A 40 kHz power transformer links a 60 V battery to a 500 V bus. Something has to separate its two windings, and their spacing also sets the leakage inductance that the converter works with.

- Inner winding: outside 33 × 43 with corners of about 5, 54 long, 5 thick.
- Outer winding: 13 turns, 46 long, 6.5 thick, wound directly on this part.
- Core window: 56 long. With both windings in, 7 mm is left across it.
- Leakage seen from the 13 turns: 5 to 6.5 µH.
- Reinforced insulation; at least 6 mm round the ends from one winding to the other.
- The coil is potted afterwards, and is shut down at 130 °C.
- 40,000 a year.

Leakage decides the thickness. For 13 turns, a mean turn of 161 mm and a 56 mm window, it is μ0 × 13² × 0.161 × (5.5 + 11.5/3) mm / 56 mm = 5.7 µH with a 5.5 mm barrier. That also leaves 1.5 of the 7 mm free beside the core.

Aramid paper is wound straight onto the inner winding. It follows the rounded rectangle without a separate bobbin, stands the 130 °C, and reaches its thickness by the number of layers. The many layers also suit reinforced insulation, as no single flaw goes through.

It is 49 long, so it stands out 1.5 beyond the outer winding at each end. The way round is then 1.5 + 5.5 = 7 mm, over the 6 asked.

The part in CadQuery (millimetres):

```python
"""Winding barrier."""

import cadquery as cq

E_STACK = 30
E_LEG = 20
FORMER_WALL = 1.1
FORMER_PLAY = 0.4
FORMER = (E_LEG + 2 * (FORMER_WALL + FORMER_PLAY), E_STACK + 2 * (FORMER_WALL + FORMER_PLAY))
PRIMARY_BUILD = 5
BARRIER_T = 5.5
BARRIER_L = 49
length = BARRIER_L
inner = PRIMARY_BUILD
outer = PRIMARY_BUILD + BARRIER_T


def rounded_block(build):
    return (
        cq.Workplane("XZ")
        .rect(FORMER[0] + 2 * build, FORMER[1] + 2 * build)
        .extrude(length / 2, both=True)
        .edges("|Y")
        .fillet(FORMER_WALL + FORMER_PLAY + 0.75 * build)
    )


result = rounded_block(outer).cut(rounded_block(inner))
```
